- Holds a filming quadcopter's camera, soft-mounted, with tilt set by hand from 0 to 30 degrees up.
- Datum: the front centre post's axis at the deck's underside; x forward, y left, in mm.
- Camera: 20 wide, 9 g. Its pivot is at x 15.5, 3.4 below the deck. M2 threads on each side are at the pivot and, when level, 5 below it.
- Three silicone dampers hang from the deck at (-6.2, 0) and (20.2, ±15.4). Each grips a 1.5 plate in a 2.4 neck, with that plate's top 4 below the deck.
- Post: 3.5 across. The lower plate is 22 below the deck and must stop a downward push before the dampers pull out.
- Blades sweep 25.4 radius round (-1.2, ±34.8), from 12.5 below the deck down.
- A 115 lead, 1.6 thick, needs stowing. It leaves the back of the level camera at (6.3, 4.9), 9.7 below the deck.
- 3,000 yearly.

Ears, cheeks and a long stem in one light piece call for injection moulding; glass-filled nylon keeps the cheeks stiff. The mould parts under the ears, and slides form the side openings.

Two cheeks, 2.2 mm thick, clasp the 20 mm camera. Each has a pivot hole and a curved slot 2.6 mm wide at 5 mm radius. The M2 screw stops against its ends at 0 and 30 degrees and clamps anywhere between. The cheeks end 10.6 mm below the deck, about 2 mm above the blades.

The ears are 1.5 mm thick to suit the dampers. From the rear tongue a hollow stem runs down round the post and ends 0.5 mm above the lower plate. If the cradle sinks level, it lands there after half a millimetre. A push on the lens also tips the cradle, by up to 4 degrees, until the bore bears on the post. If the push is to one side, the front damper there can stretch by up to 2 mm, so pull a sample that far before the mould is cut. The stem's bore of 4.5 to 4.9 mm leaves at least 0.5 mm round the post, so vibration does not bridge across. The spare lead is wound on the stem, and a notch in the rear wall clears it when the camera is level.

CAD program (FreeCAD, mm):

```python
"""Camera cradle."""

import math

import FreeCAD as App
import Part
from FreeCAD import Vector

PLATE_T = 2
POST_L = 22
PAD_T = 1.5
FLOOR = PAD_T + PLATE_T  # top of the lower plate
CEILING = FLOOR + POST_L  # underside of the upper plate
M2 = 2
M2_CLEAR = 2.2
DRAFT = 0.75
CENTRE_POST_X = 33.5
CAMERA_X = 49
CAMERA_Z = 22.1
TILT_RANGE = (0, 30)
CLAMP_R, CLAMP_ANGLE, SLOT_W = 5, -90, 2.6  # second side hole of the level camera, from its pivot; the curved slot forgives 0.3 either way
CAMERA_W = 20
DAMPER_REAR_X, DAMPER_FRONT = 27.3, (53.7, 15.4)
DAMPERS = [(DAMPER_REAR_X, 0), (DAMPER_FRONT[0], -DAMPER_FRONT[1]), DAMPER_FRONT]
DAMPER_NECK = 2.4
DAMPER_BALL_H = 4
EAR_T, EAR_R = 1.5, 3
EAR_Z = CEILING - DAMPER_BALL_H - EAR_T
CRADLE_BACK, CRADLE_FRONT, CRADLE_WALL, CHEEK_T, CRADLE_CORNER = 36.2, 62.4, 1.5, 2.2, 2.6
CRADLE_DOWN, CRADLE_UP, CHEEK_CUT = 5.1, 4.4, (4, 1.5)  # from the underside of the ears
TONGUE_W = 9
STEM_D, STEM_BORE, STEM_GAP = (7.7, 8.1), (4.5, 4.9), 0.5  # at foot and head; it floats round the front post and lands on the lower plate under a push
LOOP_R = 4.85
WALL_NOTCH = (2.8, 2.4)


def polar(radius, angle, centre=(0, 0)):
    return (centre[0] + radius * math.cos(math.radians(angle)), centre[1] + radius * math.sin(math.radians(angle)))


def both_sides(points):
    """A closed outline from the points of its left side."""
    return [*points, *[(x, -y) for x, y in reversed(points)]]


def outline(points):
    """A face through points, given either way round."""
    return Part.Face(Part.makePolygon([Vector(x, y, 0) for x, y in [*points, points[0]]]))


CENTRE_POSTS = [(-CENTRE_POST_X, 0), (CENTRE_POST_X, 0)]
CHEEK_IN = CAMERA_W / 2
CHEEK_OUT = CHEEK_IN + CHEEK_T
STEM_FOOT = FLOOR + STEM_GAP - EAR_Z


def drafted(points, up, down):
    """A prism on an outline at z = 0, drafted away from there both ways."""
    base = outline(points)
    prisms = []
    for amount in (up, -down):
        end = base.makeOffset2D(-abs(amount) * math.tan(math.radians(DRAFT)), 2)  # sharp corners
        end.translate(Vector(0, 0, amount))
        prisms.append(Part.makeLoft([base.Wires[0], end.Wires[0]], True, True))
    return prisms[0].fuse(prisms[1]).removeSplitter()


def across(wire):
    """A prism through both cheeks, from a wire at y = 0."""
    return Part.Face(wire).translated(Vector(0, -CHEEK_OUT, 0)).extrude(Vector(0, 2 * CHEEK_OUT, 0))


def cheek_openings():
    """The pivot hole, and the slot whose ends stop the tilt."""
    pivot, (low, high), play = (CAMERA_X, CAMERA_Z - EAR_Z), TILT_RANGE, math.degrees((SLOT_W - M2) / 2 / CLAMP_R)
    hole = Part.makeCylinder(M2_CLEAR / 2, 2 * CHEEK_OUT, Vector(pivot[0], -CHEEK_OUT, pivot[1]), Vector(0, 1, 0))

    def point(radius, angle, centre=pivot):
        x, z = polar(radius, angle, centre)
        return Vector(x, 0, z)

    start, end = CLAMP_ANGLE + low + play, CLAMP_ANGLE + high - play
    middle, r = (start + end) / 2, SLOT_W / 2
    inner, outer = CLAMP_R - r, CLAMP_R + r
    slot = Part.Wire([
        Part.Arc(point(outer, start), point(outer, middle), point(outer, end)).toShape(),
        Part.Arc(point(outer, end), point(r, end + 90, polar(CLAMP_R, end, pivot)), point(inner, end)).toShape(),
        Part.Arc(point(inner, end), point(inner, middle), point(inner, start)).toShape(),
        Part.Arc(point(inner, start), point(r, start - 90, polar(CLAMP_R, start, pivot)), point(outer, start)).toShape(),
    ])
    return [hole, across(slot)]


def stem(diameters):
    """A cone round the front centre post, from the stem's foot to the top of the cradle's tongue."""
    foot, head = (d / 2 for d in diameters)
    return Part.makeCone(foot, head, EAR_T - STEM_FOOT, Vector(*CENTRE_POSTS[1], STEM_FOOT))


def wall_notch():
    """An upright slot through the back wall, centred on its lower edge."""
    r, straight = WALL_NOTCH[0] / 2, WALL_NOTCH[1] - WALL_NOTCH[0] / 2

    def point(y, z):
        return Vector(CRADLE_BACK, LOOP_R + y, -CRADLE_DOWN + z)

    slot = Part.Wire([
        Part.LineSegment(point(-r, -straight), point(-r, straight)).toShape(),
        Part.Arc(point(-r, straight), point(0, straight + r), point(r, straight)).toShape(),
        Part.LineSegment(point(r, straight), point(r, -straight)).toShape(),
        Part.Arc(point(r, -straight), point(0, -straight - r), point(-r, -straight)).toShape(),
    ])
    return Part.Face(slot).extrude(Vector(CRADLE_WALL, 0, 0))


def make_camera_cradle():
    """The front centre post's axis is at x = 33.5; z = 0 under the ears, 5.5 below the deck, where the mould parts."""
    inside, cut = CRADLE_BACK + CRADLE_WALL, CRADLE_CORNER
    cradle = drafted(both_sides([(CRADLE_BACK, CHEEK_OUT - cut - 1), (CRADLE_BACK + cut + 1, CHEEK_OUT), (CRADLE_FRONT, CHEEK_OUT), (CRADLE_FRONT, CHEEK_IN),
                                 (inside + cut, CHEEK_IN), (inside, CHEEK_IN - cut)]), CRADLE_UP, CRADLE_DOWN)
    low, high = CHEEK_CUT
    for corner in (
        [(CRADLE_FRONT - low, -CRADLE_DOWN), (CRADLE_FRONT, -CRADLE_DOWN), (CRADLE_FRONT, 0)],
        [(CRADLE_FRONT - high, CRADLE_UP), (CRADLE_FRONT, CRADLE_UP), (CRADLE_FRONT, CRADLE_UP - high)],
    ):
        cradle = cradle.cut(across(Part.makePolygon([Vector(x, 0, z) for x, z in [*corner, corner[0]]])))

    x, y = DAMPER_FRONT
    root = CHEEK_IN + 0.5
    ear = outline([(x - EAR_R + 0.3, root), (x + 2.5 * EAR_R, root), (x + 2.5 * EAR_R, CHEEK_OUT - 0.2), polar(EAR_R - 0.05, 45, DAMPER_FRONT), (x - EAR_R + 0.3, y)])
    ear = ear.extrude(Vector(0, 0, EAR_T))
    tongue = outline(both_sides([(CRADLE_BACK + 0.5, TONGUE_W / 2), (CENTRE_POST_X - 2, TONGUE_W / 2), (DAMPER_REAR_X, EAR_R - 0.05)]))
    tongue = tongue.extrude(Vector(0, 0, EAR_T))
    rounds = [Part.makeCylinder(EAR_R, EAR_T, Vector(*damper, 0)) for damper in DAMPERS]
    necks = [Part.makeCylinder(DAMPER_NECK / 2, EAR_T, Vector(*damper, 0)) for damper in DAMPERS]
    cradle = cradle.multiFuse([ear, ear.mirror(Vector(0, 0, 0), Vector(0, 1, 0)), tongue, *rounds]).removeSplitter()
    cradle = cradle.cut(necks)

    cradle = cradle.fuse(stem(STEM_D)).removeSplitter()
    cradle = cradle.cut(stem(STEM_BORE))
    cradle = cradle.cut(wall_notch())  # for the lead of the level camera
    cradle = cradle.cut(cheek_openings())
    return cradle.removeSplitter()


result = make_camera_cradle()
Part.show(result)
```
